Please design the plate that pushes 96 used pipette tips off a head in one go. Zero is the centre of the head's underside, which measures 82 × 124 mm; stay inside that outline.

The nozzles stand in 8 rows of 12 at 9 mm pitch. They are 5.2 mm thick for the first 3 mm, then taper, and end 12 mm down. The tips' collars are up to 7.5 mm across. Two steel rods come down at 53.5 mm either side of the centre, on the long axis. Each is 2.9 mm thick and steps down to 2.42 mm where it meets your plate. At rest the plate lies against the head, and the rods move it 4 mm down.

The drive can push with 1,200 N at most, spread over all the tips. One per machine, 200 a year.

The rods push at the ends and the tips resist all along, so this is a beam: 1,200 × 107 / 8 = 16,000 N mm at mid-length. A flat 2.5 mm plate, with eight holes across it, would see about 530 MPa and bend for good. I leave a skirt 1.5 mm thick and 7.5 mm deep round the edge, outside the tips' collars. That brings it to about 210 MPa, below 6061-T6's yield of some 275 MPa.

It is milled from a block in two set-ups, 74 × 115 × 10 mm overall. The 96 holes are 5.6 mm, 0.2 mm clear of each nozzle all round, and leave 3.4 mm webs. The rods' holes are reamed to 2.40 mm for a press fit.

The weak spot is the rods' step: 600 N on 2 mm² is 300 MPa. The press fit has to carry part of that, so full-force stripping needs a test.

CAD program (FreeCAD, mm):

```python
"""Ejector plate. z points up and y runs along the long axis; the centre of the head's underside lies at (0, 0, 517)."""

import FreeCAD as App
import Part
from FreeCAD import Vector

DOWN = Vector(0, 0, -1)


def both(v):
    return (-v, v)


def row(first, pitch, count):
    return [first + pitch * k for k in range(count)]


RAM_Z = (628, 965)
HEAD_FRAME_Z = (618, RAM_Z[0])
WELL = 9  # ANSI/SLAS 4-2004 well pitch
CHANNELS = [(x, y) for x in row(-3.5 * WELL, WELL, 8) for y in row(-5.5 * WELL, WELL, 12)]
HEAD_Z = (517, 524, 562, HEAD_FRAME_Z[0])
MANDREL = (4, 7, 5.2, 4.4, 12, 1.6)  # shank and its length, root, nose, length, bore
EJECTOR, EJECTOR_Z, EJECTOR_T = (74, 115), (507, HEAD_Z[0]), 2.5
EJECTOR_ROD_Y = 53.5
EJECTOR_ROD = (2.9, 2.42, 1.9)


def rounds(d, points, way, length):
    """Cylinders from these points along the way."""
    return [Part.makeCylinder(d / 2, length, p, way) for p in points]


def prism(size, radius, span):
    """A centred block between two heights, with rounded upright edges."""
    corner = Vector(-size[0] / 2, -size[1] / 2, span[0])
    height = span[1] - span[0]
    box = Part.makeBox(size[0], size[1], height, corner)
    upright = [e for e in box.Edges if abs(e.BoundBox.ZLength - height) < 0.01]
    return box.makeFillet(radius, upright)


def channels(z):
    return [Vector(x, y, z) for x, y in CHANNELS]


def ejector_rods(z):
    return [Vector(0, y, z) for y in both(EJECTOR_ROD_Y)]


z0, z1 = EJECTOR_Z
plate = prism(EJECTOR, 2, EJECTOR_Z)
plate = plate.cut(prism((EJECTOR[0] - 3, EJECTOR[1] - 3), 3.5, (z0, z1 - EJECTOR_T)))  # the skirt round the tips' collars
holes = rounds(MANDREL[2] + 0.4, channels(z1), DOWN, EJECTOR_T)
holes += rounds(EJECTOR_ROD[1] - 0.02, ejector_rods(z1), DOWN, EJECTOR_T)
plate = plate.cut(holes)

result = plate
Part.show(result)
```
